A wheeled hospital table stands on steel corner posts, and three of them are open at the top. Each needs a closure that keeps out dirt and disinfectant and leaves no sharp rim for hands or bed linen. The post is 60 mm across outside, with a 1 mm chamfer on its rim. Its finished bore is 42.8 mm across and 76 mm deep from the top. The closure carries no load beyond a knock, never has to come off, and has free space above it. The posts are painted off-white. 600 are needed a year.

The cap only has to fill a bore and cover a rim, so a plain stepped plug does it. At 600 a year, turning from ABS rod needs no mould, and ABS can be had in the post's off-white.

The shank is 42.7 mm across, 0.1 mm under the bore. That lets it slide in by hand and leaves a film for adhesive, which is enough for a part that never comes off. It is 12 mm long, which keeps the cap square while the glue sets and uses little of the 76 mm depth. A 2 mm chamfer at its tip leads it in.

The head is 57 mm across and 5 mm thick. Its top edge has a 2 mm chamfer, so cloth and hands slide over it. A head as wide as the post, 60 mm, would overhang the post's 1 mm chamfer and leave a groove 1 mm high and 1 mm deep all round, which holds dirt and can catch cloth. Inside the chamfer the rim's flat top is 58 mm across, so the 57 mm head sits wholly on it, with 0.5 mm to spare all round for tolerances. Its lower edge then lies on the rim, and the corner outside it is open and wipes clean.

The part in CadQuery (millimetres):

```python
"""Post cap."""

import cadquery as cq

POST_D = 60
POST_BORE = 42.8

POST_CAP_STEPS = [(POST_BORE - 0.1, 12), (POST_D - 3, 5)]  # the head stays inside the post's 1 mm rim chamfer

(plug_d, plug_length), (head_d, head_length) = POST_CAP_STEPS
edge = 2

cap = (
    cq.Workplane("XY")
    .circle(plug_d / 2)
    .extrude(plug_length)
    .faces("<Z")
    .edges()
    .chamfer(edge)
    .faces(">Z")
    .workplane()
    .circle(head_d / 2)
    .extrude(head_length)
    .faces(">Z")
    .edges()
    .chamfer(edge)
)

result = cap
```
